This part closes the front, top and upper back of a pumping cart's console and holds the controller, which a standing user reads.

Measure x from the console's middle, y rearward from the cart's middle and z up from the platform, whose front edge is at y -250. The upper back ends on a shelf with its front edge at y 10.5 and its top at z 170. Side walls with outer faces at x ±93 will be cut to fit under your profile.

The controller's face leans back 30° from vertical, with its centre at y -209, z 194. Its case, 105 wide, 110 high and 200 deep, slides in square to that face. A bezel of 110 x 130 then seats on the face, with M3 screws ±47.5 mm across and ±61 mm up from its centre. The controller, about 2 kg, hangs from it. We build 400 a year, for indoor use.

One laser-cut strip of 1.5 mm DC01, 186 mm wide, forms front, slope, brow, roof and back with four bends. No seam then crosses the visible faces, the bends stiffen the thin sheet, and 400 a year need no press tool. The strip's long edges are welded to the side walls, and the whole console is powder coated.

The front rises 128 mm. The slope above it is 152 mm long, which leaves 11 mm above and below the 130 mm bezel, so the bezel sits clear of the bends. A 54 mm brow at 30° leads to the flat roof.

The opening is 106 x 111 mm, 0.5 mm clear of the case all round. The bezel overlaps it by only 2 mm at the sides but by 9.5 mm at top and bottom, so the screws sit there. Their 4.2 mm holes take clinch nuts, because 1.5 mm of sheet would give an M3 screw only three threads.

CAD program (CadQuery, mm):

```python
"""Console wrap."""

import math
import cadquery as cq


def polar(radius, degrees):
    return radius * math.cos(math.radians(degrees)), radius * math.sin(math.radians(degrees))


def corners(dx, dy, x=0, y=0):
    return [(x + i * dx, y + j * dy) for j in (-1, 1) for i in (-1, 1)]


CLINCH_HOLE = {3: 4.2, 4: 5.4, 6: 8.7}
CONSOLE_W = 186
SHEET = 1.5
WRAP_BEND = 3
CONSOLE_FRONT = -247
CONSOLE_BACK = 12
KNEE_H, SLOPE, SLOPE_L, BROW, BROW_L = 128, 60, 152, 30, 54
SLOPE_TOP = (CONSOLE_FRONT + polar(SLOPE_L, SLOPE)[0], KNEE_H + polar(SLOPE_L, SLOPE)[1])
BROW_TOP = (SLOPE_TOP[0] + polar(BROW_L, BROW)[0], SLOPE_TOP[1] + polar(BROW_L, BROW)[1])
SHELF_H = 170
WRAP_LINE = [(CONSOLE_BACK, 0), (CONSOLE_BACK, BROW_TOP[1]), BROW_TOP, SLOPE_TOP, (CONSOLE_FRONT, KNEE_H), (CONSOLE_FRONT, 0)]
BEZEL_SCREWS = corners(47.5, 61)
CASE_W = 105
CASE_H = 110
FACE_PLANE = cq.Plane(
    origin=(0, (CONSOLE_FRONT + SLOPE_TOP[0]) / 2, (KNEE_H + SLOPE_TOP[1]) / 2),
    xDir=(1, 0, 0),
    normal=(0, *polar(1, SLOPE + 90)),
)


def beside(line, distance):
    """The polyline that runs at a distance to the left of this one."""
    ways = [(cq.Vector(b) - cq.Vector(a)).normalized() for a, b in zip(line, line[1:])]
    mitres = [(a + b) / (1 + a.dot(b)) for a, b in zip([ways[0], *ways], [*ways, ways[-1]])]
    return [(x - distance * m.y, y + distance * m.x) for (x, y), m in zip(line, mitres)]


def hood(line, radius):
    """A solid across the console's width, rounded at every bend above its flat base."""
    return (
        cq.Workplane("YZ")
        .polyline(line)
        .close()
        .extrude(CONSOLE_W / 2, both=True)
        .edges("|X and (not <Z)")
        .fillet(radius)
    )


# Bent sheet, with the back ending at the shelf
wrap = hood(WRAP_LINE, WRAP_BEND + SHEET).cut(hood(beside(WRAP_LINE, SHEET), WRAP_BEND))
below_shelf = (
    cq.Workplane("XY", origin=(0, CONSOLE_BACK, 0))
    .box(CONSOLE_W, 4 * SHEET, SHELF_H, centered=(True, True, False))
)
wrap = wrap.cut(below_shelf)

# Case opening and bezel screws in the sloping face
opening = cq.Sketch().rect(CASE_W + 1, CASE_H + 1).vertices().fillet(3).reset()
wrap = wrap.cut(cq.Workplane(FACE_PLANE).placeSketch(opening).extrude(-SHEET))
wrap = wrap.cut(
    cq.Workplane(FACE_PLANE)
    .pushPoints(BEZEL_SCREWS)
    .circle(CLINCH_HOLE[3] / 2)
    .extrude(-SHEET)
)

result = wrap
```
